A drone's folding propeller has two blades that pivot on a hub, which sits on the motor.

- Datum: the motor's flat top. A 2 mm shaft stands 4.4 mm out of it. Two M1.6 threads lie 6.2 mm to each side of the shaft.
- Each blade pivots on the axis of one of these threads. Its root is 3.0 mm thick and 7.6 mm wide, has a 4.0 mm hole, and rests 4.7 mm above the motor.
- A separate plate closes the pivots from above. Two M1.6 screws run through plate and hub into the motor. The blades must stay free to swing when these are tight.
- Speed: up to 18,000 rpm. A blade weighs about 1 g, centred 27 mm from the shaft.
- Motor torque: up to 0.022 N m.
- The owner may take the propeller off. 200,000 hubs a year.

Blade pull governs: 0.001 kg x 0.027 m x (1,885 rad/s)² = 96 N on each pivot. Glass-filled nylon takes that and can be moulded in one piece with the pivots.

Each pivot is a post 3.8 mm across with a 1.8 mm screw hole. Its section is 8.8 mm², so the shear is 11 MPa even without help from the screw. The post is 3.2 mm high for a 3.0 mm root. The closing plate therefore clamps on the posts and leaves the blade 0.2 mm to swing.

The posts stand on a plate 1.6 mm thick, with round ends as wide as the blade roots. Below it, three tapered columns and a 3 mm rib reach down to the motor, which is lighter than a solid block and cools evenly. The middle column has a 2.1 mm bore that centres the hub on the shaft. Torque passes through the screws, with 0.022 / (2 x 0.0062) = 1.8 N on each.

CAD program (FreeCAD, mm):

```python
"""Propeller hub."""

import math
import FreeCAD as App
import Part
from FreeCAD import Vector

SHAFT_D = 2
PIVOT_R = 6.2
HUB_H = 4.7
ROOT_T = 3
ROOT_PLAY = 0.2
LOBE_D = 7.6
WAIST_D = 9.6
POST_D = 3.8


def tan(degrees):
    return math.tan(math.radians(degrees))


def polar(r, degrees):
    return Vector(r * math.cos(math.radians(degrees)), r * math.sin(math.radians(degrees)), 0)


def post(x, y, d, z0, z1, angle):
    """A round boss, d across at z0 and narrowing down to z1."""
    high = z0 - z1
    return Part.makeCone(d / 2 - high * tan(angle), d / 2, high, Vector(x, y, z1))


def bore(x, y, d, z0, z1):
    return Part.makeCylinder(d / 2, z1 - z0, Vector(x, y, z0))


def rib(length, thick, z0, z1, angle=0.55):
    """A rib along x, full size at z0 and narrowing down to z1 on all four sides."""
    wires = []
    for z, inset in ((z1, (z0 - z1) * tan(angle)), (z0, 0)):
        x, y = length / 2 - inset, thick / 2 - inset
        wires.append(Part.makePolygon([Vector(-x, -y, z), Vector(x, -y, z), Vector(x, y, z), Vector(-x, y, z), Vector(-x, -y, z)]))
    return Part.makeLoft(wires, True, True)


def hub_plan(z, inset=0):
    """The waist and both lobes, joined by tangent lines, as a wire at height z."""
    waist_r, lobe_r = WAIST_D / 2 - inset, LOBE_D / 2 - inset
    lean = math.degrees(math.asin((WAIST_D - LOBE_D) / 2 / PIVOT_R))
    up = Vector(0, 0, z)
    right, left = Vector(PIVOT_R, 0, z), Vector(-PIVOT_R, 0, z)
    arcs = []
    for centre, r, start, mid, end in (
        (right, lobe_r, lean - 90, 0, 90 - lean),
        (up, waist_r, 90 - lean, 90, 90 + lean),
        (left, lobe_r, 90 + lean, 180, 270 - lean),
        (up, waist_r, 270 - lean, 270, 270 + lean),
    ):
        arcs.append([centre + polar(r, angle) for angle in (start, mid, end)])
    edges = []
    for k, (a, mid, b) in enumerate(arcs):
        edges.append(Part.Arc(a, mid, b).toShape())
        edges.append(Part.LineSegment(b, arcs[(k + 1) % len(arcs)][0]).toShape())
    return Part.Wire(edges)


plate_z = HUB_H - 1.6
hub = Part.makeLoft([hub_plan(plate_z), hub_plan(HUB_H, (HUB_H - plate_z) * tan(2))], True, True)
bosses = [post(x, 0, 5.8, plate_z + 0.1, 0, 2) for x in (-PIVOT_R, 0, PIVOT_R)]
web = rib(2 * PIVOT_R, 3, plate_z + 0.1, 0)

# the blades' posts
blade_posts = []
for x in (PIVOT_R, -PIVOT_R):
    pin = Part.makeCylinder(POST_D / 2, ROOT_T + ROOT_PLAY, Vector(x, 0, HUB_H))
    rim = [e for e in pin.Edges if abs(e.CenterOfMass.z - (HUB_H + ROOT_T + ROOT_PLAY)) < 0.001]
    blade_posts.append(pin.makeChamfer(0.2, rim))

hub = hub.multiFuse([*bosses, web, *blade_posts]).removeSplitter()
hub = hub.cut([bore(0, 0, SHAFT_D + 0.1, -1, 9), *(bore(x, 0, 1.8, -1, 9) for x in (-PIVOT_R, PIVOT_R))])

result = hub.removeSplitter()
Part.show(result)
```
